In the machine space of an undercounter fridge, this wall keeps the cool intake air on its left apart from the exhaust air on its right and holds the condenser's fan; it stands on a pan that slides in from behind, and 2,000 are needed a year. In millimetres back from the cabinet's front face and up from the pan's floor, the ceiling is at 72.3 as far as 320 back and at 221.3 beyond, the rear grille is at 550, the pan's rims, 10.8 high, stand at 12 and 545, and an opening in the cabinet's front, from 8.8 to 60.8 up, leads to a louvred plinth whose inner face is 44.2 ahead and whose inside reaches from 2.7 below the pan's floor to 66.5 above it, under a top that ends 8 ahead of the cabinet. The cabinet's front is 1.5 thick, and its flange, as thick, lies under the ceiling's first 20; the cabinet's floor is 1.2 below the pan's. The pan's three M4 studs stand 10 left of the wall's left face, at 60, 300 and 510 back. The 120 mm fan, with holes 105 apart, is centred 420 back and 95 up; 6.35 tubes cross at 535 back, one 32.5 up and fitted last from behind, one 204.3 up, and cables cross in a 20 bushing 505 back and 102.3 up.

Warm air that slips past this wall is drawn in again, so its outline follows the cabinet closely: 1 mm below both ceilings, 1 mm over the pan's rims and 3 mm from the grille. A nose passes through the front opening to 3.2 mm from the plinth, to keep the streams apart up to the louvres. It clears the opening by 2.5 mm at the top and 3 mm at the bottom, which lets it enter as the pan slides forward.

Inside the plinth, the nose alone leaves 14.5 mm open below it and 8.2 mm above it, about 1,000 mm² in all. It can't grow, as it must pass the opening, so the plinth's designer is asked for soft foam strips 10 mm wide and 44 mm long, stuck in on the wall's line before the plinth goes on: 15 mm thick on its floor and 10 mm thick under its top, where the last 8 mm stand out behind the sheet to reach the cabinet. Until the plinth has them, the streams mix there.

Behind the opening, the wall grows taller than the nose. A top edge that stayed 58.3 mm up would leave 12.5 mm open under the cabinet's flange, so from 2.5 mm back it rises to 69.8 mm, 1 mm below the flange. A bottom edge level with the nose's would leave 13 mm open ahead of the pan's front rim and 11.8 mm behind it. So the wall reaches down to 0.2 mm below the pan's floor from 2.5 to 11 mm back, which is 1 mm above the cabinet's floor, and to 2 mm above the pan's floor from 14.2 mm back.

The streams mix at the rear too: the cut-away top corner leaves about 500 mm² open round the upper tube, and the notch about 170 mm² round the lower one. Soft EPDM foam, slit to grip the wall's edge, must be pushed in round both tubes before the grille goes on.

Galvanised DX51D, 1 mm thick, needs no paint in this hidden place and is stiff enough for the fan. It is laser cut and folded once: a foot 20 mm wide, held by three M4 studs.

The fan blows through a 115.6 mm hole. The lower tube gets a notch open to the rear, since it is laid in last. The top rear corner is cut away for the upper one.

CAD program (OpenSCAD, mm):

```openscad
// Divider. X = 0 is its left face and Y = 0 the cabinet's front face; the pan's floor is at Z = 17.7 (UNIT_Z).

$fn = 96;

SHEET = 1;
PLATE = 1.2;
PAN = 1.5;
CLEAR = 5;
CLEAR_M5 = 5.5;
GROMMET_HOLE = 20;
BASE = 15;
SILL = 90;
BACK = 549;
LAP = 20;
BAY_Y = 320; // machine bay
BAY_Z = 239;
PLINTH_Y = -45;
FAN_PITCH = 105;
FAN_BORE = 115.6;
PASSES = 6;
PASS_PITCH = 25;
COIL_PLATE_H = 190;
BAY_FLOOR = BASE + PAN;
UNIT_Y = [12, 545];
UNIT_RIM = 12;
DIVIDER_STUDS = [60, 300, 510];
UNIT_Z = BAY_FLOOR + PLATE;
CONDENSER_Y = 420;
CONDENSER_Z = UNIT_Z + COIL_PLATE_H / 2;
END_PASS = (PASSES - 1) * PASS_PITCH / 2;
LIQUID_Z = CONDENSER_Z - END_PASS;
LINES_Y = 535;
OVER_Z = 222;
DIVIDER_PORT = [505, 120];
BOTH = [-1, 1];

FAN_SCREWS = [for (a = BOTH, b = BOTH) [CONDENSER_Y + a * FAN_PITCH / 2, CONDENSER_Z + b * FAN_PITCH / 2]];

low = UNIT_Z + 2 * SHEET;
hop = BAY_FLOOR + UNIT_RIM + 1;
end = UNIT_Y[1] - 3;
face = PAN + 1; // 1 mm behind the cabinet's front
brim = SILL - PAN - 1; // 1 mm below its flange
ahead = UNIT_Y[0] - 1; // of the pan's front rim
behind = UNIT_Y[0] + PLATE + 1;

module plate() {
    rotate([90, 0, 90])
        linear_extrude(SHEET)
            difference() {
                polygon([
                    [PLINTH_Y + 4, hop], [PLINTH_Y + 4, 76], [face, 76], [face, brim],
                    [LAP + 2, brim], [LAP + 2, SILL - 1], [BAY_Y + 1, SILL - 1], [BAY_Y + 1, BAY_Z - 1],
                    [LINES_Y - 7, BAY_Z - 1], [LINES_Y - 7, OVER_Z - 7], [BACK - 2, OVER_Z - 7], [BACK - 2, hop],
                    [end, hop], [end, low], [behind, low], [behind, hop],
                    [ahead, hop], [ahead, BAY_FLOOR + 1], [face, BAY_FLOOR + 1], [face, hop],
                ]);
                translate([CONDENSER_Y, CONDENSER_Z]) circle(d = FAN_BORE, $fn = 192);
                translate(DIVIDER_PORT) circle(d = GROMMET_HOLE);
                for (p = FAN_SCREWS) translate(p) circle(d = CLEAR_M5);
                notch();
            }
}

// notch for the liquid line
module notch() {
    hull()
        for (s = BOTH)
            translate([BACK + s * (BACK - LINES_Y), LIQUID_Z]) circle(d = 12);
}

// quarter bend about the foot's bend axis, from straight down to +X
function bend(r) = [for (a = [-90 : 3.75 : 0]) [-SHEET + r * cos(a), UNIT_Z + 2 * SHEET + r * sin(a)]];

// bent foot, inside radius SHEET
module foot() {
    inside = bend(SHEET);
    translate([0, LINES_Y - 12, 0])
        rotate([90, 0, 0])
            linear_extrude(LINES_Y - 12 - 2 * LAP)
                polygon(concat(
                    [[-19, UNIT_Z]],
                    bend(2 * SHEET),
                    [[SHEET, UNIT_Z + 9], [0, UNIT_Z + 9]],
                    [for (i = [len(inside) - 1 : -1 : 0]) inside[i]],
                    [[-19, UNIT_Z + SHEET]]
                ));
}

module stud_holes() {
    for (y = DIVIDER_STUDS)
        translate([-10, y, BAY_FLOOR]) cylinder(d = CLEAR, h = 6);
}

difference() {
    union() {
        plate();
        foot();
    }
    stud_holes();
}
```
